A contactor's black cover needs a white field for its marking, which must not come off in a moving vehicle. The field lies on a raised land, 24 x 14 mm. From the land's middle, two 3 mm holes pass through it at x -4 and 2, y 0, where the plastic is 2.5 thick. Below them is a pocket of only 10.6 x 8.3, centred at x -1, y -0.5. Two mould openings in the land, 2.5 x 7.5, centred at x -9.5 and 7.5, y 2, have to be covered as well. There is live metal under the cover, so nothing may drop inside. Plan for 40,000 a year.

White flame-retardant nylon gives the field its colour without paint, and its pegs can be melted over. That fastening leaves no loose screw or clip that could fall among live parts.

The plate is 27 x 10 x 1.5, set 2.5 above the land's middle, so it covers both mould openings. Two pegs of 2.8 pass the 3 mm holes and stop it from turning. They are moulded longer than the land is thick, and the extra 1.8 becomes heads 4.2 across and 0.8 high. With the holes 6 apart, the heads take 10.2 of the pocket's 10.6, so they can't be wider.

It has no undercut, so a plain two-plate mould makes it, gated at one end.

The model, in OpenSCAD:

```openscad
// Tag. Origin: middle of the plate's underside, at x 0, y 2.5 from the land's middle; z points out of the cover.
// POLE_XS, TAG_AT and PEGS are measured from the contactor's middle.

$fn = 96;

DRAFT = 0.5;
WALL = 2.5;
POLE_XS = [-11, 6, 23];
TAG = [27, 10];
TAG_T = 1.5;
TAG_R = 0.6;
TAG_AT = [7, 15.5];
PEG_D = 3;
SLIP = 0.2;
PEGS = [[POLE_XS[1] - 3, 13], [POLE_XS[1] + 3, 13]];
eps = 0.01;

staked = true;  // as fixed in the cover; false gives the tag as moulded

pegs = [for (p = PEGS) p - TAG_AT];
peg_d = PEG_D - SLIP;
head_h = 0.8;

// Rounded plate whose sides lean inwards by draft degrees.
module plate(size, t, r, draft) {
    hull()
        for (x = [-1, 1], y = [-1, 1])
            translate([x * (size[0] / 2 - r), y * (size[1] / 2 - r), 0])
                cylinder(h = t, r1 = r, r2 = r - t * tan(draft));
}

// Round post from start to end.
module post(d, start, end) {
    translate([0, 0, start])
        cylinder(h = end - start, d = d);
}

module peg() {
    if (staked) {
        post(peg_d, -WALL - head_h / 2, eps);
        // heads under the cover
        post(1.5 * peg_d, -WALL - head_h, -WALL);
    } else {
        post(peg_d, -WALL - pow(1.5, 2) * head_h, eps);
    }
}

union() {
    plate(TAG, TAG_T, TAG_R, 2 * DRAFT);
    for (p = pegs)
        translate([p[0], p[1], 0])
            peg();
}
```
